- Boxes in the foam round a cold aluminium spacer, on top of a heat sink that reaches about 65 °C. The spacer runs from 4 to 70 °C, and air must not leak in.
- Datum: the spacer's axis, z from the sink's face.
- Sink face: x ±65, y -58 to 92, M3 threads at (±58, ±46). A 6 mm sponge gasket lies on it and should be squeezed to 4.
- The spacer's foot, ±41 by ±36.5, and leads back to y 43 must pass through.
- Foam pads inside: 134 by 111.5.
- A sheet metal surround, 145 by 122 inside, is lowered over it from above. Two M3 screws at x ±56.5, z 26.5 pull its front, inner face at y -61, against this part.
- A second 6 mm sponge lies on the top rim, pressed to 4 by a lid whose edge is at z 50.5.
- Quantity: 600 a year for five years.

A box with feet, pads and a rim in one piece is a moulding's job, and 3,000 pieces carry the tool. PC-ABS V0 stands the warm sink and conducts little heat to the cold side.

Four feet, 4 mm high, stand on the metal. They set the gasket's squeeze, and the rim at z 46.5 does the same for the upper sponge. The feet's screws are tightened to 0.3 N·m only: that gives about 500 N each, and 33 MPa on the plastic under the head. The 1 N·m that a steel M3 bears would give 110 MPa and crush it. The floor's window, 96 by 88, passes the spacer and its leads.

The outside is 142 by 118, so the surround drops over it easily. Only two pads at the front stand out, by 2 mm, and they slope back toward the rim as a lead-in. That leaves 2 mm of play from front to back and 3 across until the screws draw the surround home.

The screw holes run across the mould's opening direction, so they are drilled in a jig. They go right through the wall, and closed-end inserts keep them airtight.

CAD program (build123d, mm):

```python
"""Frame. Boxes in the insulation. The surround goes over it with 2 of play from front to back and 3 across, and is then drawn against its two front pads"""

from math import radians, tan
from build123d import *

UP = (0, 0, 1)
DOWN = (0, 0, -1)
AFT = (0, 1, 0)
DRAFT = 0.6                                 # of all mouldings, in degrees
WALL = 2.5                                  # of the large mouldings
SURROUND = (147, 124)
SURROUND_SCREW = (56.5, 130.5)
SINK_TOP = 104
MODULE_T = 4
T = 1                                       # of sheet metal, where nothing else is said
FRAME, FRAME_Z, FRAME_FEET, FRAME_FOOT_D = (142, 118, 46.5), SINK_TOP, MODULE_T, 6.5
PAD_W, PAD_H = 10, 12                       # flat of the pads for the surround's screws
FRAME_WINDOW = (-48, 48, -41, 47)           # passes over the spacer with its screws and leads
FRAME_SCREWS = [(i * 58, j * 46) for i in (-1, 1) for j in (-1, 1)]
STANDING = (Align.CENTER, Align.CENTER, Align.MIN)
CUT = Mode.SUBTRACT


def at_x(x):
    return Plane.YZ.offset(x)


def at_z(z):
    return Plane.XY.offset(z)


def on(point, way):
    return Location(Plane(origin=point, z_dir=way))


def span(u0, u1, v0, v1, r=0, mode=Mode.ADD):
    """A rectangle between its four edges."""
    with Locations(((u0 + u1) / 2, (v0 + v1) / 2)):
        if r:
            RectangleRounded(abs(u1 - u0), abs(v1 - v0), r, mode=mode)
        else:
            Rectangle(abs(u1 - u0), abs(v1 - v0), mode=mode)


def rounds(points, way, d, length, mode=Mode.ADD):
    with Locations(*[on(p, way) for p in points]):
        Cylinder(d / 2, length, align=STANDING, mode=mode)


def holes(points, way, d, depth):
    rounds(points, way, d, depth, CUT)


def cones(points, way, d, length, taper=DRAFT, mode=Mode.ADD):
    """Drafted bosses, or with CUT cored holes; d is the diameter at the point."""
    with Locations(*[on(p, way) for p in points]):
        Cone(d / 2, d / 2 - length * tan(radians(taper)), length, align=STANDING, mode=mode)


def drafted(plane, u0, u1, v0, v1, length, taper=DRAFT, r=0):
    """A block on the plane that narrows along its length, or with a negative taper widens."""
    shrink = abs(length) * tan(radians(taper))
    with BuildPart() as part:
        for offset_by, less in ((0, 0), (length, shrink)):
            with BuildSketch(plane.offset(offset_by)):
                span(u0 + less, u1 - less, v0 + less, v1 - less, r and r - less)
        loft(ruled=True)
    return part.part


def frame_room():
    w, d, h = FRAME
    with BuildPart() as part:
        add(drafted(at_z(h), WALL - w / 2, w / 2 - WALL, WALL - d / 2, d / 2 - WALL, FRAME_FEET + WALL - h, r=3))
        fillet(part.edges().group_by(Axis.Z)[0], 1)
    return part.part


def frame_holes():
    """Mouth, direction and diameter of the holes for two inserts."""
    return [((s * SURROUND_SCREW[0], T - SURROUND[1] / 2, SURROUND_SCREW[1] - FRAME_Z), AFT, 4) for s in (-1, 1)]


def frame_pads():
    """The pads round the inserts, up to the rim, before their lead-in is cut."""
    _, d, h = FRAME
    return [drafted(at_z(h), x - PAD_W / 2, x + PAD_W / 2, y, 1 - d / 2, z - PAD_H / 2 - h) for (x, y, z), *_ in frame_holes()]


def frame_moulding():
    w, d, h = FRAME
    _, face, z = frame_holes()[0][0]
    with BuildPart() as pads:
        add(frame_pads())
        with BuildSketch(at_x(0)):   # lead-in for the surround
            Polygon((face, z + PAD_H / 2), (-d / 2, h), (face, h), align=None)
        extrude(amount=w / 2, both=True, mode=CUT)
    with BuildPart() as part:
        add(drafted(at_z(h), -w / 2, w / 2, -d / 2, d / 2, FRAME_FEET - h, r=3 + WALL))
        add(pads.part)
        add(frame_room(), mode=CUT)
        rounds(FRAME_SCREWS, UP, FRAME_FOOT_D, FRAME_FEET)   # feet: they stand on the sink, and set the gasket's squeeze
        with BuildSketch(at_z(FRAME_FEET)):
            span(*FRAME_WINDOW, 4)
        extrude(amount=WALL, mode=CUT)
        cones([(*p, FRAME_FEET + WALL) for p in FRAME_SCREWS], DOWN, 3.5, FRAME_FEET + WALL, mode=CUT)
    return part.part


with BuildPart() as part:
    add(frame_moulding())
    for mouth, way, d in frame_holes():
        holes([mouth], way, d, 6)

result = part.part
```
